Technicians take a 45 kg screwing unit off its base plate and put it back on two dowels that they can't see. One of these parts in front and one at the left must stop the unit in the right place before it is lowered the last few millimetres.

- Datum: the base plate's top, z = 0, and the unit's upright sheet wall.
- The wall's lower edge ends at z = 8 when the unit is down. The unit's floor lies 2 mm above that edge.
- The dowels stand 16 mm out of the plate.
- Fixing: two M5 threads in the plate, 18 mm apart, on a line 45 mm out from the wall and parallel to it.
- In front, the wall ends 3 mm to the right of the threads' middle, at a socket opening.
- With the unit down, a plug must go into the nearest socket there. Its hood starts 10 mm to the right of the threads' middle, has its underside at z = 16.5, and stands 31.5 mm out from the wall.
- The wall's place varies by 2 mm either way.
- Push from the unit: 100 N, level.
- It is rubbed at each refit. 120 a year.

The wall has to meet the bracket before the floor meets the dowels. With the bracket's top at z = 20, the wall's edge comes alongside it while the floor is still at 22, 6 mm above the dowel tips.

A Z of 2 mm sheet does this with two bends: a foot under the screws, a riser, and a tongue whose end touches the wall 55 mm from the foot's outer edge. It is 34 mm wide, so 18 mm of the tongue's end, next to its rounded corner, still bears in front, beside the socket opening.

At full width the tongue would block the nearest socket: it would reach 17 mm to the right of the threads' middle, 7 mm into the place of the plug's hood. The upper bend, 29 to 33 mm out from the wall and as high as the tongue, would stand in the hood's way too. So 9 mm is cut off on that side, from the tongue's end through the upper bend and down the riser to z = 12. That leaves 2 mm beside the hood and 4.5 mm under it, and takes nothing from the 18 mm that bear in front.

The foot has two slots, 5.5 mm wide, that let the bracket move 3 mm toward the wall and 2 mm away.

A push of 100 N acts 18 mm above the foot, which gives 1,800 N mm. Across the slots 23 mm of width is left, so the stress is 1,800 / (23 x 2²/6) = 117 MPa, against about 210 for 304. Stainless needs no coating that the wall could rub off.

The part in build123d (millimetres):

```python
"""Front bracket. Leads the robot onto its dowels, from the front and from the left."""

from build123d import *

CUT = Mode.SUBTRACT


def plane(origin, x, z):
    return Plane(origin=origin, x_dir=x, z_dir=z)


def both(half):
    return (-half, half)


THICK_SHEET = 2
BRACKET_W, BRACKET_H, BRACKET_REACH = 34, 20, 55
BRACKET_NOTCH_X, BRACKET_NOTCH_Z = 8, 12  # cut away to the right of this and above it, for the hood of a plug


def outline(corners):
    """A sketch from corners (u, v) or (u, v, radius)."""
    with BuildSketch() as sketch:
        Polygon(*[c[:2] for c in corners], align=None)
        for u, v, radius in (c for c in corners if len(c) == 3 and c[2]):
            fillet(sketch.vertices().sort_by_distance((u, v, 0))[0], radius)
    return sketch.sketch


def oblong(u, v, r=0):
    return [(u[0], v[0], r), (u[1], v[0], r), (u[1], v[1], r), (u[0], v[1], r)]


def prism(on, corners, depth, mode=Mode.ADD):
    extrude(on * outline(corners), amount=depth, dir=on.z_dir, mode=mode)


def slots(on, ends, width, depth):
    """Cuts round-ended slots, each between two centres."""
    with BuildSketch() as sketch:
        for a, b in ends:
            SlotCenterPoint(((a[0] + b[0]) / 2, (a[1] + b[1]) / 2), b, width)
    extrude(on * sketch.sketch, amount=depth, dir=on.z_dir, mode=CUT)


def flange(on, a, b, length, t, angle=90, r=None, wider=(0, 0), corner=0):
    """Bends the edge a-b of the wall that lies on that plane (metal to its left) and adds a flat of that length. Gives the new wall's plane and far edge."""
    r = t if r is None else r
    start, end, normal = on.from_local_coords(a), on.from_local_coords(b), on.z_dir
    along, width = (start - end).normalized(), (start - end).length
    hinge = Axis(start + normal * (t + r if angle > 0 else -r), along if angle > 0 else -along)
    revolve(Face(Wire.make_polygon([start, end, end + normal * t, start + normal * t])), hinge, abs(angle))
    wall = plane(hinge.position + (end - hinge.position).rotate(Axis((0, 0, 0), hinge.direction), abs(angle)), along,
                 normal.rotate(Axis((0, 0, 0), hinge.direction), abs(angle)))
    low, high = -wider[0], width + wider[1]
    prism(wall, [(low, 0), (high, 0), (high, length, corner), (low, length, corner)], t)
    return wall, (high, length), (low, length)


def pan(on, u, v, t, south=0, east=0, north=0, west=0, r=None, corner=0):
    """A wall of these outside spans, with square flanges of these outside depths; the south and north ones close the corners."""
    r = t if r is None else r
    bend = r + t
    u0, u1, v0, v1 = u[0] + bend * bool(west), u[1] - bend * bool(east), v[0] + bend * bool(south), v[1] - bend * bool(north)
    prism(on, oblong((u0, u1), (v0, v1)), t)
    edges = {"south": (south, (u0, v0), (u1, v0), (bend * bool(east), bend * bool(west))),
             "north": (north, (u1, v1), (u0, v1), (bend * bool(west), bend * bool(east))),
             "east": (east, (u1, v0), (u1, v1), ((r - 0.2) * bool(north), (r - 0.2) * bool(south))),
             "west": (west, (u0, v1), (u0, v0), ((r - 0.2) * bool(south), (r - 0.2) * bool(north)))}
    return {side: flange(on, a, b, depth - bend, t, r=r, wider=wider, corner=corner) for side, (depth, a, b, wider) in edges.items() if depth}


CLEARANCE = {2.9: 3.4, 3: 3.4, 4: 4.5, 5: 5.5, 6: 6.6, 8: 9}

rise, bend = 22, 2 * THICK_SHEET
with BuildPart() as bracket:
    walls = pan(Plane.XY, both(BRACKET_W / 2), (0, rise + THICK_SHEET), THICK_SHEET, north=BRACKET_H - bend)
    flange(*walls["north"], BRACKET_REACH - rise - bend, THICK_SHEET, angle=-90, corner=2)
    prism(Plane.XZ.offset(-2 * BRACKET_REACH), oblong((BRACKET_NOTCH_X, BRACKET_W), (BRACKET_NOTCH_Z, 2 * BRACKET_H), 2), 2 * BRACKET_REACH, CUT)
    fillet(bracket.edges().filter_by(Axis.Z).sort_by_distance((BRACKET_NOTCH_X, BRACKET_REACH, BRACKET_H))[0], 2)  # the tongue's new corner
    slots(Plane.XY, [((x, 7), (x, 12)) for x in both(9)], CLEARANCE[5], THICK_SHEET)

result = bracket.part
```
